Fingers pull this handle up to work a plier stapler. Positions are from its own pivot, a 4 mm pin through the jaw.
- The jaw is 14.1 mm wide and lies between this part's sides. The driver arm's walls, 18 mm apart inside, lie outside them.
- The driver arm carries two rollers, 6.3 mm across, 7.1 to 8.9 mm either side of the middle. This part must draw them down. At rest they are 21.5 forward and 33 up, with the handle sloping 27 degrees down to the rear. After 26 degrees of swing they are 22.2 forward and 20.7 up. Under load it may swing 3 degrees more.
- At rest it also holds the rollers up. A coil spring round the pivot, inside the jaw, presses this part's floor down with 260 N mm.
- In normal use each roller bears 116 N.
- Hard squeeze: 200 N, 60 mm behind the pivot.
- Users want to tie the stapler up by a cord.
- It is gripped all day on damp counters. We need 200,000 a year.

Two cheeks for the rollers and a rounded underside for the fingers make a trough, open upward. I blank and draw it from 1.5 mm S355. It is 17.5 mm wide: 0.2 mm per side to the jaw, 0.25 to the arm.

Turned into the lever's own frame, the two roller positions lie 11.6 mm apart, almost along the handle. A straight slot 6.6 mm wide joins them. Its outer end is the rest stop; the inner end runs 2 mm further, so the rollers never reach it. Their effective distance from the pivot falls from 33 to 21 mm, so the leverage grows toward the end.

At 116 N a roller presses with about 950 MPa, too much for soft steel, so the lever is case-hardened, then chromed.

The handle is most stressed 25 mm behind the pivot, where it is about 7.6 mm deep. There 200 × 35 = 7,000 N mm gives some 180 MPa. The underside curves for the fingers, with 4 mm edge radii, and a 4 mm hole takes the cord.

CAD program (CadQuery, mm):

```python
"""Lever, its pivot at the origin and its handle level, along +x.

LEVER_PIN, STUD and the stapler's levels are from the rear pin, on which the driver arm swings.
"""

from math import asin, atan2, cos, degrees, hypot, radians, sin, tan
import cadquery as cq

PIN_HOLE = 4.25
LEVER_PIN, STUD = (-72.5, -21.5), (-94, 11.5)
ROLLER_D = 6.3
ROLLER_PLAY = 0.3
ARM_T = 1
ARM_TOP = 21
NOSE = -147
MAG_BOTTOM = -3.5
CAP_T = 0.8
HORN_TOP = 11.8
ROOF = ARM_TOP - ARM_T
SEAM = -15
PAD_H = 0.5
LEVER_T, LEVER_W, LEVER_R, HANDLE_ANGLE = 1.5, 17.5, 4, 27
SWING, CAM_SPARE = 26, 2  # under load, play and flex take the lever further, still clear of the slots' inner ends
LEVER_BELLY = [(-50, -11.5), (8, -9.5, 25), (26, -4.6, 45), (77, -10, 18), (91, -0.5)]
LEVER_SIDE = [(-0.6, -12), (-12.3, 8, 9), (-40, 14.2, 5.5), (-40, 23.6, 5.3), (-17, 27.5, 14), (-1, 16.5, 20), (7.5, 2, 5),
              (72, 2.5, 60), (84, 0.2, 5), (86.5, -4), (86.5, -12)]
TETHER_X, TETHER_D = 62, 4  # hole for a cord


def turned(point, angle):
    """A point of the side view, swung nose down about the origin."""
    c, s = cos(radians(angle)), sin(radians(angle))
    return point[0] * c - point[1] * s, point[0] * s + point[1] * c


def cap_swing(z, level):
    """The swing about the rear pin that brings the nose cap's front, at height z, down to that level."""
    return degrees(atan2(z, CAP_T - NOSE) - asin(level / hypot(z, CAP_T - NOSE)))


CLAMP = cap_swing(MAG_BOTTOM, SEAM + PAD_H)
CLOSE = CLAMP - cap_swing(HORN_TOP, ROOF)
CAM_START, CAM_END = (turned([a - b for a, b in zip(turned(STUD, arm), LEVER_PIN)], HANDLE_ANGLE - lever) for arm, lever in ((0, 0), (CLOSE, SWING)))
CAM_W, CAM_WAY = ROLLER_D + ROLLER_PLAY, (cq.Vector(CAM_END) - cq.Vector(CAM_START)).normalized()
CAM_ENDS = cq.Vector(CAM_START) + CAM_WAY * (ROLLER_PLAY / 2), cq.Vector(CAM_END) + CAM_WAY * CAM_SPARE  # the outer end is the opening stop; the inner is never reached


def outline(corners, y):
    """A closed side view at y, within corners (x, z) or (x, z, radius); the first corner is sharp."""
    wire = cq.Workplane("XZ", origin=(0, y, 0)).moveTo(*corners[0])
    for before, corner, after in zip(corners, corners[1:], corners[2:] + corners[:1]):
        if len(corner) == 2:
            wire = wire.lineTo(*corner)
            continue
        p, r = cq.Vector(corner[:2]), corner[2]
        u = (cq.Vector(before[:2]) - p).normalized()
        v = (cq.Vector(after[:2]) - p).normalized()
        half = u.getAngle(v) / 2
        start, end = p + u * (r / tan(half)), p + v * (r / tan(half))
        middle = p + (u + v).normalized() * (r / sin(half) - r)
        wire = wire.lineTo(start.x, start.y).threePointArc((middle.x, middle.y), (end.x, end.y))
    return wire.close()


def lever_form(inset):
    """The lever's outside, or with inset its inside, running on past the trimmed edges."""
    half_width = LEVER_W / 2 - inset
    face = outline([(LEVER_BELLY[0][0], 36), *LEVER_BELLY, (LEVER_BELLY[-1][0], 36)], half_width)
    if inset:
        face = face.offset2D(-inset)
    return (
        face.extrude(2 * half_width)
        .faces("|Y").edges().filter(lambda e: e.Center().z < 0)
        .fillet(LEVER_R - inset)
    )


cam_middle = (CAM_ENDS[0] + CAM_ENDS[1]) * 0.5
side = (
    outline(LEVER_SIDE, LEVER_W)
    .moveTo(0, 0).circle(PIN_HOLE / 2)
    .moveTo(cam_middle.x, cam_middle.y)
    .slot2D((CAM_ENDS[1] - CAM_ENDS[0]).Length + CAM_W, CAM_W, degrees(atan2(CAM_WAY.y, CAM_WAY.x)))
    .extrude(2 * LEVER_W)
)
tether_hole = cq.Workplane("XY", origin=(TETHER_X, 0, -LEVER_W)).circle(TETHER_D / 2).extrude(2 * LEVER_W)

result = lever_form(0).cut(lever_form(LEVER_T)).intersect(side).cut(tether_hole)
```
